Beside each rail of a flush floor turntable a long, narrow gap remains, wide enough to catch a heel. It needs a removable filler.

Distances are from the table's centre, x across the rails and y along them.
- The rail head's outer face is at x = 718 mm, the next floor plate's edge at x = 752 mm.
- The table is round, with a radius of 1,050 mm; nothing may stand out past that.
- Ribs 10 mm wide cross below at y = ±180 and ±540 mm; their ledges will be cut to suit the filler. Bosses 30 mm square with M8 threads stand at x = 736, y = ±560 mm.
- Steel cart wheels run on the rail and overhang it to x = 738 mm, at the rail top's level. They must not touch the filler.
- A heel may press with 1,000 N anywhere.
- Washed floor; 100 a year.

Strength is decided at the ends. The strip runs on about 187 mm past its last boss, so a heel at the tip gives 1,000 x 187 = 187 N m. At 28 mm wide and 20 mm thick that is 100 MPa. A 10 mm strip would see 400 MPa and bend for good, as S235 yields at 235 MPa.

The width leaves 4 mm to the rail head and 2 mm to the floor plate. The ends are cut to the table's 1,050 mm radius. The ledges are set so that the top lies 2 mm below the rail's, and the overhanging wheel treads pass clear.

Two countersunk M8 screws hold it, with their heads flush. The outline is laser-cut from plate, which gives the curved ends in the same cut, and the strip is painted.

CAD program (build123d, mm):

```python
"""Filler strip."""

from build123d import *

TABLE_R = 1050
FILLER_X, FILLER_W = 736, 28
FILLER_T = 20
RIB_T = 10
SIDE_RIB_Y = (180, 540)
BOSS = 30
BOSS_OFF = (RIB_T + BOSS) / 2
FILLER_SCREWS = [(FILLER_X, s * (SIDE_RIB_Y[1] + BOSS_OFF)) for s in (-1, 1)]
CLEAR = {3: 3.4, 4: 4.5, 5: 5.5, 6: 6.6, 8: 9, 10: 11, 12: 13.5, 16: 17.5, 20: 22}  # ISO 273 medium
SUNK_D = 17.92  # ISO 10642 M8
Z = Vector(0, 0, 1)
KEEP = Mode.INTERSECT


def disc_within(x0, x1, y0, y1, radius=TABLE_R):
    """What lies of the table's disc inside a rectangle."""
    with BuildSketch() as sketch:
        Circle(radius)
        with Locations((x0, y0)):
            Rectangle(x1 - x0, y1 - y0, align=Align.MIN, mode=KEEP)
    return sketch.sketch


face = disc_within(FILLER_X - FILLER_W / 2, FILLER_X + FILLER_W / 2, -TABLE_R, TABLE_R)
screws = FILLER_SCREWS
thickness = FILLER_T

with BuildPart() as part:
    extrude(face, thickness, dir=Z)
    with Locations(*[(x, y, thickness) for x, y in screws]):
        CounterSinkHole(CLEAR[8] / 2, SUNK_D / 2, counter_sink_angle=90)

result = part.part
```
